A servo's last gear stage needs its driving pinion, 30,000 a year. It spins on a fixed, hardened 1.2 mm pin and brings 0.26 N m to the output wheel. Any looseness on the pin shows at the horn, and pilots notice it.

With the lower end as zero:
- A separate wheel, 1.45 mm thick, is pressed on from below and must drive the pinion without slip.
- The output wheel has 30 teeth, module 0.3, 25 degree pressure angle, shift -0.35. It stands 6 mm away, from 1.65 to 5.05 mm, and turns at a third of the speed.
- The ceiling is at 5.15 mm. Another gear supports the lower end.

The teeth mesh during assembly, when the output wheel is already in place. Grease for life.

Ten teeth follow from the ratio, and a shift of +0.35 matches the wheel's -0.35 at 6 mm. The tooth force is at most 0.26 N m / 1.5 mm = 173 N, friction in the mesh included, so the pinion meshes over nearly all of the wheel's 3.4 mm.

Because its wheel is a separate part, the pinion can be hobbed from end to end out of 420 stainless bar. Its own teeth then also take the drive from that wheel: over the lowest 1.45 mm they are turned and ground down from 3.78 to 3.1 mm across, which forms a toothed stub with a shoulder above it.

The bore is reamed to 1.212 mm. That play of 0.012 mm is worth 0.15 degrees at the output wheel's 4.5 mm radius; a common 0.03 mm would cost 0.4. Between bore and tooth roots 0.62 mm of metal remains. The length of 5.05 mm leaves 0.1 mm under the ceiling, and the upper ends of the teeth are bevelled to find the mesh.

The part in FreeCAD (millimetres):

```python
"""Third pinion."""

import FreeCAD as App
import Part
from FreeCAD import Vector
from math import acos, atan2, cos, degrees, hypot, pi, radians, sin, tan

LEAD_IN = 0.1


class Gear:
    def __init__(self, module, teeth, shift, outside, backlash, pressure_angle=20, dedendum=1.25):
        self.module = module
        self.teeth = teeth
        self.shift = shift
        self.outside = outside
        self.backlash = backlash  # off this gear's teeth
        self.pressure_angle = pressure_angle
        self.dedendum = dedendum  # in modules


THIRD_WHEEL = Gear(0.3, 28, -0.55, 8.67, 0.015)
THIRD_PINION = Gear(0.3, 10, 0.35, 3.78, 0.005, 25)
FIRST_FACE, SECOND_FACE, THIRD_FACE, OUTPUT_FACE = 0.7, 1, 1.45, 3.4
WHEEL_GAP = 0.2
END_PLAY = 0.1
THIRD_SIDE_PLAY = 0.012  # close, as it shows at the spline; the backlash there is 0.8 degrees in all
DECK, THRUST_PAD_H = 16.75, 0.1
FIRST_Z = DECK + THRUST_PAD_H
SECOND_Z = FIRST_Z + FIRST_FACE + WHEEL_GAP
THIRD_Z = SECOND_Z + SECOND_FACE + WHEEL_GAP
OUTPUT_Z = THIRD_Z + THIRD_FACE + WHEEL_GAP
CEILING = OUTPUT_Z + OUTPUT_FACE + END_PLAY
THIRD_STUB_D = 3.1
PIN_D = 1.2


class Cluster:
    """A compound gear: a wheel with the next stage's pinion on top."""
    def __init__(self, wheel, pinion, face, length, bore):
        self.wheel = wheel
        self.pinion = pinion
        self.face = face
        self.length = length
        self.bore = bore


THIRD = Cluster(THIRD_WHEEL, THIRD_PINION, THIRD_FACE, CEILING - END_PLAY - THIRD_Z, PIN_D + THIRD_SIDE_PLAY)


def polar(r, angle):
    return Vector(r * cos(radians(angle)), r * sin(radians(angle)), 0)


def root_radius(gear):
    return gear.module * (gear.teeth / 2 + gear.shift - gear.dedendum)


def base_radius(gear):
    return gear.module * gear.teeth / 2 * cos(radians(gear.pressure_angle))


def tooth_thickness(gear):
    return gear.module * (pi / 2 + 2 * gear.shift * tan(radians(gear.pressure_angle))) - gear.backlash


def half_tooth(gear, r):
    """Half the angle that a tooth spans at radius r."""
    alpha, here = radians(gear.pressure_angle), acos(min(base_radius(gear) / r, 1))
    return degrees(tooth_thickness(gear) / (gear.module * gear.teeth) + tan(alpha) - alpha - tan(here) + here)


def root_curve(gear, steps=6):
    """(radius, angle from the tooth's middle) along the root that a full-radius hob leaves, from the foot of the flank to the middle of the gap."""
    alpha, r = radians(gear.pressure_angle), gear.module * gear.teeth / 2
    depth = r - root_radius(gear)
    nose = ((pi * gear.module - tooth_thickness(gear)) / 2 - depth * tan(alpha)) * cos(alpha) / (1 - sin(alpha))
    points = []
    for normal in (alpha + (pi / 2 - alpha) * (k / steps) ** 1.5 for k in range(steps + 1)):
        reach, rolled = (depth - nose) / sin(normal) + nose, (depth - nose) / tan(normal) / r
        across, out = reach * cos(normal), r - reach * sin(normal)
        points.append((hypot(across, out), 180 / gear.teeth - degrees(atan2(across, out) - rolled)))
    return points


def spline(points):
    curve = Part.BSplineCurve()
    curve.interpolate(points)
    return curve.toShape()


def toothed_outline(gear):
    """Involute teeth with fully rounded roots, the first centred on +X."""
    tip, pitch, root = gear.outside / 2, 360 / gear.teeth, root_curve(gear)
    foot = root[0][0]
    flank = [(r, half_tooth(gear, r)) for r in (foot + (tip - foot) * (k / 6) ** 1.5 for k in range(7))]
    land = flank[-1][1]
    tooth = [
        spline([polar(r, -half) for r, half in flank]),
        Part.Arc(polar(tip, -land), Vector(tip, 0, 0), polar(tip, land)).toShape(),
        spline([polar(r, half) for r, half in reversed(flank)]),
        spline([polar(r, angle) for r, angle in root] + [polar(r, pitch - angle) for r, angle in root[-2::-1]]),
    ]
    edges = [edge.rotated(Vector(0, 0, 0), Vector(0, 0, 1), k * pitch) for k in range(gear.teeth) for edge in tooth]
    return Part.Face(Part.Wire(edges))


def round_piece(gear, *points):
    """A round piece from its (radius, height) outline, with its seam in a gap between the gear's teeth."""
    outline = [Vector(r, 0, z) for r, z in points]
    section = Part.Face(Part.makePolygon(outline + outline[:1]))
    piece = section.revolve(Vector(0, 0, 0), Vector(0, 0, 1), 360)
    return piece.rotated(Vector(0, 0, 0), Vector(0, 0, 1), 180 / gear.teeth)


def pinion_body(gear, length):
    """Teeth with a lead-in at the upper end."""
    clear = gear.outside / 2 + LEAD_IN
    teeth = toothed_outline(gear).extrude(Vector(0, 0, length))
    return teeth.common(round_piece(gear, (0, 0), (clear, 0), (clear, length - 2 * LEAD_IN), (clear - 2 * LEAD_IN, length), (0, length)))


stub, clear = THIRD_STUB_D / 2, THIRD.pinion.outside / 2 + LEAD_IN
pinion = pinion_body(THIRD.pinion, THIRD.length)
pinion = pinion.cut(round_piece(THIRD.pinion, (stub - LEAD_IN, 0), (clear, 0), (clear, THIRD.face), (stub, THIRD.face), (stub, LEAD_IN)))
bore = THIRD.bore / 2
pinion = pinion.cut(round_piece(THIRD.pinion, (0, 0), (bore, 0), (bore, THIRD.length - LEAD_IN), (bore + LEAD_IN, THIRD.length), (0, THIRD.length)))

result = pinion
Part.show(result)
```
